This piece carries a small gearmotor with a friction wheel and lets a spring press the wheel up against a turning stage floor. From the wheel's axle, the pivot is 90 mm to one side and 40.5 mm up, on a 20 mm bush with room for 8 mm of thickness; the spring pushes up with 560 N at 100 mm to the other side, 37 mm out of the piece's plane, under a tab of 66 × 40 × 8 mm that is welded to the piece's face on the wheel's side. The motor has a 50 mm spigot and four M8 threads on a 58 mm square. A fixed plate stands beside the piece with its underside 28.5 mm above the axle; only its ear, 110 to 125 mm out on the pivot's side, reaches over the piece, and must stop the wheel after it drops about 4 mm. The floor runs 62.5 mm above the axle; six are needed a year.

All the interfaces but the spring lie against one plane, so the rocker is a flat lever, laser-cut from 8 mm S235, with only the pivot hole reamed.

A disc of 110 mm surrounds the motor's spigot and leaves 9 mm of metal outside the screw holes. The bar through it is 54 mm deep. Its upper edge is 27 mm above the axle and stays 1.5 mm under the fixed plate's ear.

That gap is also the stop. The bar runs on to 125 mm, 35 mm past the pivot, and its end meets the ear after 1.5 mm of rise. At the axle, 90 mm from the pivot, this is 3.9 mm of drop.

The pivot sits in an eye of 36 mm that rises above the bar and stays 4 mm below the floor. The spring pushes beside the plate and twists it with 560 N × 37 mm = 21 N m, about 20 MPa in shear.

The model, in build123d:

```python
"""Rocker. Carries a revolve's gearmotor at the origin, between its pivot and its spring. Drawn flat: the wheel's axle is the z axis, +x points to the pivot and +y up."""

from build123d import *

WHEEL_D = 125
ROCKER_THICK = 8
ROCKER_R = 55
ROCKER_ARM = 54
ROCKER_REACH = 125
ROCKER_EYE = 36
ROCKER_SPIGOT, ROCKER_SCREWS, ROCKER_BORE, ROCKER_PLAY = 50, 58, 20, 0.2
PIVOT_Y = 90
PIVOT_Z = -22

with BuildPart() as rocker:
    with BuildSketch():
        Circle(ROCKER_R)
        Rectangle(2 * ROCKER_REACH, ROCKER_ARM)
        Circle(ROCKER_SPIGOT / 2 + ROCKER_PLAY, mode=Mode.SUBTRACT)
        with GridLocations(ROCKER_SCREWS, ROCKER_SCREWS, 2, 2):
            Circle(4.5, mode=Mode.SUBTRACT)
        with Locations((PIVOT_Y, PIVOT_Z + WHEEL_D / 2)):
            Circle(ROCKER_EYE / 2)
            Rectangle(ROCKER_EYE, ROCKER_EYE, align=(Align.CENTER, Align.MAX))
            Circle(ROCKER_BORE / 2, mode=Mode.SUBTRACT)
    extrude(amount=ROCKER_THICK)

result = rocker.part
```
